When a furnace lowers its boat of wafers at up to 450 °C, the cables on the steel wall beside it face the glow. Something must stand between them. The boat's axis is 330 mm from the wall; boat and wafers reach 113 mm from that axis and stand between heights 500 and 1,190 above the floor. A disc of 380 mm under the boat rises past the same heights. The cables need 115 mm of free depth off the wall and must be able to enter from both sides. Beside the boat they lie up to 375 mm to one side of its axis and 315 mm to the other. Straight opposite the boat's axis, the wall has two M5 threads, at heights 408 and 1,202. Filtered air flows past, so the surface must shed no particles. One is fitted to each of 150 furnaces a year.

The heat comes as radiation, so a thin bright sheet that reflects it does more than a thick one. I use 1.2 mm stainless 304, mirror polished, which also sheds nothing into the clean air.

The face is 640 mm wide and about 770 mm high, from 420 to 1,190, so it covers the boat's full height. It reaches 340 mm to the first side of the boat's axis and 300 mm to the other; as the boat is narrower, the shade on the wall is wider than the face, about 450 and 390 mm, and takes in the outermost cables. Off the wall the shade narrows, down to the face's own width at 120 mm, so these cables must be tied within 70 mm of the wall. It stands 120 mm off the wall, which clears the cables and leaves about 96 mm to the boat and 19 mm to the disc.

One sheet makes face, legs and feet. At top and bottom a strip 240 mm wide folds back to the wall and ends in a 24 mm foot with one screw hole. Because the legs are much narrower than the face, cables pass in on both sides, and air can move behind the sheet. The face is cut back by 3 mm beside the legs, so the folds run free. The blank is laser cut from polished sheet and folded.

The model, in FreeCAD:

```python
"""Cable screen.

It is laid out with x across the wall from the boat's axis, y from the furnace's front through the wall toward the boat, and z up from the floor.
At the end it is moved to an origin of its own.
"""

import math
import FreeCAD as App
import Part
from FreeCAD import Vector

RIGHT = Vector(1, 0, 0)
BACK = Vector(0, 1, 0)
CLEAR = {2.5: 2.9, 3: 3.4, 4: 4.5, 4.8: 5.5, 5: 5.5, 6: 6.6, 8: 9}  # clearance drills


def pair(middle, apart):
    return (middle - apart / 2, middle + apart / 2)


THIN = 1.21
SKIN = 1.52
DEPTH = 600  # from the furnace's front to the frame that carries the wall
TUBE_WALL = 3
LOWER_BULKHEAD_Y1 = DEPTH + TUBE_WALL + SKIN
LIP = 24
CABLE_SCREEN = App.BoundBox(-340, LOWER_BULKHEAD_Y1 + 120, 420, 300, LOWER_BULKHEAD_Y1 + 120 + THIN, 1190)
SCREEN_LEG_W = 240


def outline(points):
    """A face through the corners (point, radius)."""
    corners = []
    for i, (point, r) in enumerate(points):
        if not r:
            corners.append([point])
            continue
        a = (points[i - 1][0] - point).normalize()
        b = (points[(i + 1) % len(points)][0] - point).normalize()
        half = a.getAngle(b) / 2
        reach = r / math.tan(half)
        middle = point + (a + b).normalize() * (r / math.sin(half) - r)
        corners.append([point + a * reach, middle, point + b * reach])
    edges = []
    for corner, following in zip(corners, corners[1:] + corners[:1]):
        if len(corner) == 3:
            edges.append(Part.Arc(*corner).toShape())
        edges.append(Part.makeLine(corner[-1], following[0]))
    return Part.Face(Part.Wire(edges))


def bent(points, t, start, end):
    """Sheet bent along this middle line (y, z), with an inside radius of one thickness."""
    path = [Vector(start, y, z) for y, z in points]
    ways = [(b - a).normalize() for a, b in zip(path, path[1:])]
    sides = {1: [], -1: []}
    for point, before, after in zip(path, [ways[0], *ways], [*ways, ways[-1]]):
        mitre = RIGHT.cross(before + after) * (t / 2 / (1 + before.dot(after)))
        turn = before.cross(after).x
        for side, corners in sides.items():
            r = 0
            if abs(turn) > 1e-6:
                r = t if turn * side > 0 else 2 * t
            corners.append((point + mitre * side, r))
    return outline(sides[1] + sides[-1][::-1]).extrude(RIGHT * (end - start))


foot, face = LOWER_BULKHEAD_Y1 + THIN / 2, CABLE_SCREEN.Center.y
low, high = CABLE_SCREEN.ZMin, CABLE_SCREEN.ZMax
corner = Vector(CABLE_SCREEN.XMin, CABLE_SCREEN.YMin, CABLE_SCREEN.ZMin)

screen = Part.makeBox(CABLE_SCREEN.XLength, THIN, CABLE_SCREEN.ZLength - 2 * 3, corner + Vector(0, 0, 3))
leg = bent([(foot, low - LIP), (foot, low), (face, low), (face, high), (foot, high), (foot, high + LIP)], THIN, *pair(0, SCREEN_LEG_W))
screen = screen.fuse(leg).removeSplitter()

holes = [
    Part.makeCylinder(CLEAR[5] / 2, 3 * THIN, Vector(0, LOWER_BULKHEAD_Y1 - THIN, z), BACK)
    for z in pair(CABLE_SCREEN.Center.z, CABLE_SCREEN.ZLength + LIP)
]
screen = screen.cut(holes)

# The origin goes to the low corner of the face's outline, on the side toward the wall; the feet reach 120 behind it and 24 below.
result = screen.translated(corner * -1)
Part.show(result)
```
